- Middle shell of a rail-mounted meter, over live boards; 100,000 a year.
- Datum: rail centre, z forward from the back.
- Base: rim 36×90 at z 12, lip 33.8×87.8, 1.5 high; four catches 6.7 wide at x ±17.1, y ±28.75, z 16–18.
- Processor board 31×40.6 rests at z 56.5; front cap joins at z 62, its hooks gripping behind z 55 at (±9, ±19.1).
- Power board, top at z 23.7, needs holding down at (±15.6, −27) and (−15.6, 22.3).
- Clamp screws: heads 4.5 across, x ±3.75 and ±11.25, y −39.5, z 23.5–25.3; keep upright, reach by screwdriver. Their terminal body, top at z 27.5, holds each head on three sides but is open toward +y; its roof has a slot 1.8 wide over each screw, y −39.5 to −34, for a rib from the housing.
- Openings: mains wires 30 wide, z 10.8–18.8, bottom; jack 12.2 wide, x 6.8, z 10.8–23.8, top; data wires 3.5×4, x −12.7 and −7.7, z 15.2, top, screws at y 38.75.
- Antenna socket: 8 mm hexagon, 1/4-36 thread, at (7.3, 28.3).
- Cover window 46 high; 55 °C, 3 W inside.

A deep shell round live parts, with this many openings, points to a moulding in flame-retardant PC-ABS. Walls are 1.8 mm with 0.5 degrees of draft, parted at the rim. Beyond z 46 the nose is at most 45 mm high and clears the window.

Four windows of 7.5 x 2.2 mm take the base's catches; side cores form them. The jack and mains openings run out to the rim, so they need no side cores.

Inside the nose, a ledge 1.5 mm wide carries the processor board and the cap's hooks. Three ribs end 0.2 mm above the power board. Behind each 4.5 mm screwdriver hole a rib stands within 0.4 mm of the screw's head, so it can't lean out of line.

The antenna socket sits in a hexagonal pocket, 8.2 mm across flats and 1.5 mm deep, which stops it turning when its nut is tightened. A boss behind keeps 1.8 mm of wall under it.

The part in build123d (millimetres):

```python
"""Housing."""

import math
from build123d import *

WIDTH, HEIGHT, DEPTH = 36, 90, 66
DRAFT = 0.5  # walls lean in from the seam
SEAM, CAP_SEAM = 12, 62
LOWER_SHOULDER, UPPER_SHOULDER = 29.5, 31
STEP_Y, STEP_Z = -35, 46
NOSE = 45  # DIN 43880, for a cover window of 46
EDGE_R, CORNER_R = 0.5, 1.3
WINDOW_Y, WINDOW_Z, WINDOW = 28.75, 17, (7.5, 2.2)
WALL, RIB, PLAY = 1.8, 1.2, 0.1
LIP, LIP_H = 0.7, 1.5  # lap at the seam
BUTTON_R = 0.8
LEDGE = 1.5
POLE_PITCH, POLE_Y, ACCESS_D = 7.5, -39.5, 4.5
CAGE_T = 1
OPENING = 2.8
BAR_T = 1.2
SCREW_L = 6.5
HEAD_D = 4.5
HEAD_STOP, STOP_PLAY, STOP_LEAD = (1.1, 2.6), 0.35, 0.6
BODY_FLOOR = 1.2
ENTRIES = (30, 8)
BUS_X, BUS_Y, BUS_Z, BUS_PITCH = -10.2, 38.75, 15.2, 5
BUS_ENTRY, BUS_SLOT, BUS_SLOT_DEEP = (3.5, 4), (9.5, 4.5), 4.5
JACK_X = 6.8
JACK_W = 12.2
JACK_H = 13
ANTENNA_X = 7.3
ANTENNA_Y = 28.3
NUT_AF = 8
SMA_FLANGE = 1.5
BOARD_T = 1.6
METERING_Z = 9.2
PROCESSOR_Z = 56.5
HOLD_DOWNS = [(-15.6, -27, STEP_Z), (15.6, -27, STEP_Z), (-15.6, 22.3, UPPER_SHOULDER)]
SOCKET_H = 8.5
HEADER_BAR = 2.54
SHEET_T = 0.25
ON_PLANE = (Align.CENTER, Align.CENTER, Align.MIN)
SLOPE = math.tan(math.radians(DRAFT))
NOSE_ROOT = NOSE + 2 * SLOPE * (STEP_Z - SEAM)
STEPS = [(-HEIGHT / 2, HEIGHT / 2, LOWER_SHOULDER), (0, HEIGHT / 2, UPPER_SHOULDER), (STEP_Y, 0, STEP_Z)]
INNER_X, INNER_Y = WIDTH / 2 - WALL, HEIGHT / 2 - WALL
NOSE_IN = [size - 2 * (WALL + SLOPE * (CAP_SEAM - SEAM)) for size in (WIDTH, NOSE_ROOT)]
CAP_HOOK_Y = NOSE_IN[1] / 2 - LEDGE
LEDGE_Z = PROCESSOR_Z - LEDGE
METERING_TOP = METERING_Z + BOARD_T
SHEET_Z = METERING_TOP + SOCKET_H
POWER_Z = SHEET_Z + SHEET_T + HEADER_BAR
POWER_TOP = POWER_Z + BOARD_T
BAR_TOP = BODY_FLOOR + CAGE_T + OPENING + BAR_T
STOP_Y = HEAD_D / 2 + STOP_PLAY + HEAD_STOP[1] / 2
POLES = [(k - 1.5) * POLE_PITCH for k in range(4)]
BUS_PINS = [(BUS_X + k * BUS_PITCH / 2, BUS_Y) for k in (-1, 1)]


def corners(x, y):
    return [(i * x, k * y) for i in (-1, 1) for k in (-1, 1)]


def drafted(width, height, at, start, end, radius=0):
    """A block that is width x height at z = start and leans in toward z = end."""
    plane = Plane((*at, start), x_dir=(1, 0, 0), z_dir=(0, 0, end - start))
    with BuildPart() as block:
        with BuildSketch(plane):
            Rectangle(width, height)
        extrude(amount=abs(end - start))
        draft(block.faces().filter_by(Axis.Z, reverse=True), plane, DRAFT)
        if radius:
            fillet(block.edges().group_by(Axis.Z)[1], radius)
    return block.part


def case_front(keep):
    """The stepped outside from the seam forward, behind or in front of the cap's seam."""
    with BuildPart() as case:
        for low, high, front in [*STEPS, (-NOSE_ROOT / 2, NOSE_ROOT / 2, DEPTH)]:
            add(drafted(WIDTH, high - low, (0, (low + high) / 2), SEAM, front))
        fillet(case.edges().filter_by(Axis.Y, tolerance=1).filter_by_position(Axis.Z, STEP_Z - 1, DEPTH + 1), CORNER_R)
        shoulders = case.faces().filter_by(Axis.Z).sort_by(Axis.Z)[1:3].edges()
        fillet([e for e in [*case.edges().filter_by(Axis.Z, tolerance=1), *shoulders] if not e.is_interior], EDGE_R)
        split(bisect_by=Plane.XY.offset(CAP_SEAM), keep=keep)
    return case.part


def housing_room():
    """The inside of the housing, with the notches that are open to its rim."""
    with BuildPart() as room:
        for low, high, front in [*STEPS, (-NOSE_ROOT / 2, NOSE_ROOT / 2, LEDGE_Z + WALL)]:
            add(drafted(2 * INNER_X, high - low - 2 * WALL, (0, (low + high) / 2), SEAM, front - WALL))
        add(drafted(2 * (INNER_X + LIP + PLAY), 2 * (INNER_Y + LIP + PLAY), (0, 0), SEAM, SEAM + LIP_H + PLAY))
        add(drafted(JACK_W + 0.4, 3 * WALL, (JACK_X, INNER_Y), SEAM, METERING_TOP + JACK_H + PLAY))
        add(drafted(ENTRIES[0] + 0.4, 3 * WALL, (0, -INNER_Y), SEAM, METERING_TOP + ENTRIES[1] + PLAY))  # for the wire entries
    return room.part


def head_stop():
    """A rib that reaches through the terminal body's roof and keeps a screw's head under its hole."""
    with BuildPart() as stop:
        add(drafted(*HEAD_STOP, (0, STOP_Y), LOWER_SHOULDER - WALL, METERING_TOP + BAR_TOP + SCREW_L))
        chamfer(stop.faces().sort_by(Axis.Z)[0].edges().sort_by(Axis.Y)[0], STOP_LEAD)
    return stop.part


with BuildPart() as housing:
    add(case_front(Keep.BOTTOM))
    add(housing_room(), mode=Mode.SUBTRACT)
    # ledge for the processor board and the cap's hooks
    add(drafted(*NOSE_IN, (0, 0), CAP_SEAM, PROCESSOR_Z), mode=Mode.SUBTRACT)
    add(drafted(NOSE_IN[0] - 2 * LEDGE, 2 * CAP_HOOK_Y, (0, 0), PROCESSOR_Z, LEDGE_Z), mode=Mode.SUBTRACT)
    # ribs that keep the power board on its posts
    for x, y, shoulder in HOLD_DOWNS:
        add(drafted(2.6, RIB + PLAY, (x, y), shoulder - WALL, POWER_TOP + 2 * PLAY))
    # screwdriver ways, with a collar behind the slot
    add(drafted(BUS_SLOT[0] + 2.8, BUS_SLOT[1] + 2, (BUS_X - 0.4, BUS_Y), UPPER_SHOULDER - WALL, UPPER_SHOULDER - BUS_SLOT_DEEP))
    add(drafted(*BUS_SLOT, (BUS_X, BUS_Y), UPPER_SHOULDER, UPPER_SHOULDER - BUS_SLOT_DEEP, BUTTON_R), mode=Mode.SUBTRACT)
    with Locations(*[(x, POLE_Y, LOWER_SHOULDER) for x in POLES]):
        Hole(ACCESS_D / 2, WALL)
    with Locations(*[(x, POLE_Y) for x in POLES]):
        add(head_stop())
    # seat of the SMA socket: a hole of 6.5, and a pocket that keeps its hexagon from turning
    with Locations((ANTENNA_X, ANTENNA_Y, UPPER_SHOULDER - WALL - SMA_FLANGE)):
        Cylinder(NUT_AF / 2 + WALL, SMA_FLANGE, align=ON_PLANE)
    with Locations((ANTENNA_X, ANTENNA_Y, UPPER_SHOULDER)):
        Hole(3.25, WALL + SMA_FLANGE)
    with BuildSketch(Plane(origin=(ANTENNA_X, ANTENNA_Y, UPPER_SHOULDER))):
        RegularPolygon(NUT_AF / 2 + PLAY, 6, major_radius=False, rotation=30)
    extrude(amount=-SMA_FLANGE, mode=Mode.SUBTRACT)
    with Locations(*[(x, HEIGHT / 2, BUS_Z) for x, _ in BUS_PINS]):
        Box(BUS_ENTRY[0], 3 * WALL, BUS_ENTRY[1], mode=Mode.SUBTRACT)
    with Locations(*[(x, y, WINDOW_Z) for x, y in corners(WIDTH / 2, WINDOW_Y)]):
        Box(3 * WALL, *WINDOW, mode=Mode.SUBTRACT)

result = housing.part
```
